One of two contacts, plus and minus, on the side of a driverless truck that docks to charge.
- Current: 100 A at 48 V.
- The charger presses a flat shoe, 40 long and 20 high, on it. The truck stops within 25 mm lengthwise and 3 mm in height, so the shoe may slide on any part of that area.
- Behind it is an insulating block, 150 × 98. The two contacts' middles are 53 apart in height. Room for each: 150 long, 40 high.
- A terminal post 16 across, with an M8 thread, comes through the block to the contact's middle from behind.
- Two M5 screws into the block, 53 either side of the middle.
- Indoor dust; 600 a year.

With 100 A and a sliding shoe, the contact wants solid copper: a flat bar, milled to 134 × 28 × 10 with fully rounded ends, so the shoe finds no corner to catch on. The shoe's area, 90 × 26 with its errors, lies within the face. The bars leave 53 − 28 = 25 between them.

Nothing may stand proud. The M5 screws are countersunk, and their heads begin 47 from the middle, just outside the shoe's reach of 45. The M8 bolt's head sinks into a bore 15 wide and 8 deep and ends flush.

That bolt clamps copper straight onto the terminal post, so no plastic that could creep lies in the current's path. At the bore the section is still 13 × 8 + 19 × 2 = 142 mm², or 0.7 A/mm², so the bar stays cool.

The model, in build123d:

```python
"""Charging bar. x runs along the truck and y up, from the contact's middle; z = 0 is the back, which lies on the block."""

from build123d import *

SIDES = (-1, 1)  # toward the bar's two ends
CLEAR = {3: 3.4, 4: 4.5, 5: 5.5, 6: 6.6, 8: 9, 10: 11, 12: 13.5, 16: 17.5, 20: 22}
SUNK_HEAD = {4: 8.96, 5: 11.2, 6: 13.44, 8: 17.92, 10: 22.4, 16: 33.6}
CHARGE_BAR = (134, 28, 10)
CHARGE_BAR_SCREWS = 106
TERMINAL_SINK = (15, 8)
HERE = Location()


def outline(*corners):
    """A sketch through corners (x, y) or (x, y, radius)."""
    points = [corner[:2] for corner in corners]
    clockwise = sum((b[0] - a[0]) * (b[1] + a[1]) for a, b in zip(points, points[1:] + points[:1])) > 0
    with BuildSketch() as sketch:
        Polygon(*(points[::-1] if clockwise else points), align=None)
        for x, y, radius in (corner for corner in corners if len(corner) == 3):
            fillet(sketch.vertices().sort_by_distance((x, y, 0))[0], radius)
    return sketch.sketch


def rounds(diameter, z0, z1, places=(HERE,), mode=Mode.ADD):
    with Locations(*[place * Pos(0, 0, (z0 + z1) / 2) for place in places]):
        Cylinder(diameter / 2, abs(z1 - z0), mode=mode)


def turned(*section, places=(HERE,), mode=Mode.ADD):
    """Revolves a section of (diameter, z) or (diameter, z, radius) about the z axis of each place."""
    face = Plane.XZ * outline(*[(d / 2, *rest) for d, *rest in section])
    for place in places:
        revolve(place * face, Axis(place), mode=mode)


def drilled(diameter, depth, places):
    rounds(diameter, -depth, 0, places, Mode.SUBTRACT)


def countersunk(size, depth, places, sunk=0):
    head, hole = SUNK_HEAD[size] + 2 * sunk, CLEAR[size]
    turned((0, 0), (head, 0), (hole, (hole - head) / 2), (hole, -depth), (0, -depth), places=places, mode=Mode.SUBTRACT)


length, width, thickness = CHARGE_BAR
with BuildPart() as bar:
    with BuildSketch():
        SlotOverall(length, width)
    extrude(amount=thickness)
    countersunk(5, thickness, [Pos(s * CHARGE_BAR_SCREWS / 2, 0, thickness) for s in SIDES])
    drilled(CLEAR[8], thickness, [Pos(0, 0, thickness)])
    drilled(*TERMINAL_SINK, [Pos(0, 0, thickness)])

result = bar.part
```
